A sprung arm presses a plastic guide wheel onto a moving steel strip. Design the wheel's axle, which is fixed in the arm.

All distances are from the arm's near face. The arm is 6 mm thick with a hole of 8.2 mm, and its far side is free for fixing. The wheel has a bore of 10.1 mm and is 15 mm long; it must run between 8.3 and 23.3 mm from the face, so that it meets the strip squarely. The strip lies from 11.8 to 19.8 mm. The wheel must come off for replacement without touching the arm, using a standard retaining clip.

Now and then the strip kicks the wheel with about 430 N. Indoors, dry. 1,000 a year.

Three diameters do three jobs, so this is a turned part, made from S235 because it is welded into the arm. An 8 mm spigot, 6 mm long, fills the arm's hole and is welded on the far side.

Next comes a 16 mm shoulder, 8.1 mm long. It sits flat on the arm, which keeps the axle square, and it sets the wheel's place. The journal is 9.95 mm, for 0.15 mm of running play, and 15.4 mm long, so the 15 mm wheel has 0.4 mm of end play. A groove 8 mm across takes a DIN 6799 clip, with 2 mm of shaft beyond it, 1.6 mm of that at full diameter and the rest chamfered.

The kick acts 15.8 mm from the arm: 6.8 N m, or 135 MPa in the 8 mm spigot even if the shoulder gave no support.

CAD program (FreeCAD, mm):

```python
"""Short wheel stud. z = 0 is the arm's far face; the near face, from which the brief measures, lies at z = 6, and the wheel above it."""

import FreeCAD as App
import Part
from FreeCAD import Vector

CLIP_GROOVE = {8: 1.05, 9: 1.15}
GRAB_X = 34
GRAB_T = 8
GUIDE_ARM_X = 53.8
LEVER_T = 6
WHEEL_X = GRAB_X + GRAB_T + 0.5 - 12


def stud(spigot, shoulder, journal):
    """A shouldered pivot stud with a groove for a DIN 6799 clip."""
    return dict(steps=[(8, spigot), (16, shoulder), (9.95, journal), (8, CLIP_GROOVE[8]), (9.95, 2)], chamfer=0.4)


SHORT_WHEEL_STUD = stud(LEVER_T, GUIDE_ARM_X - WHEEL_X - 15.2, 15.4)


def contour(steps, chamfer):
    """Points (radius, z) along turned steps (diameter, length), with both ends and the larger shoulders chamfered."""
    points, z = [], 0
    for k, (d, length) in enumerate(steps):
        broken = [length > 2 * chamfer and (j in (-1, len(steps)) or d - steps[j][0] > 4.5) for j in (k - 1, k + 1)]
        points += [(d / 2 - chamfer, z), (d / 2, z + chamfer)] if broken[0] else [(d / 2, z)]
        z += length
        points += [(d / 2, z - chamfer), (d / 2 - chamfer, z)] if broken[1] else [(d / 2, z)]
    return points


def turned(steps, chamfer=0.5):
    """Revolves steps about z, from z = 0."""
    inside = [(0, sum(length for _, length in steps)), (0, 0)]
    points = [Vector(r, 0, z) for r, z in contour(steps, chamfer) + inside]
    profile = Part.Face(Part.makePolygon(points + points[:1]))
    return profile.revolve(Vector(0, 0, 0), Vector(0, 0, 1), 360)


result = turned(**SHORT_WHEEL_STUD)
Part.show(result)
```
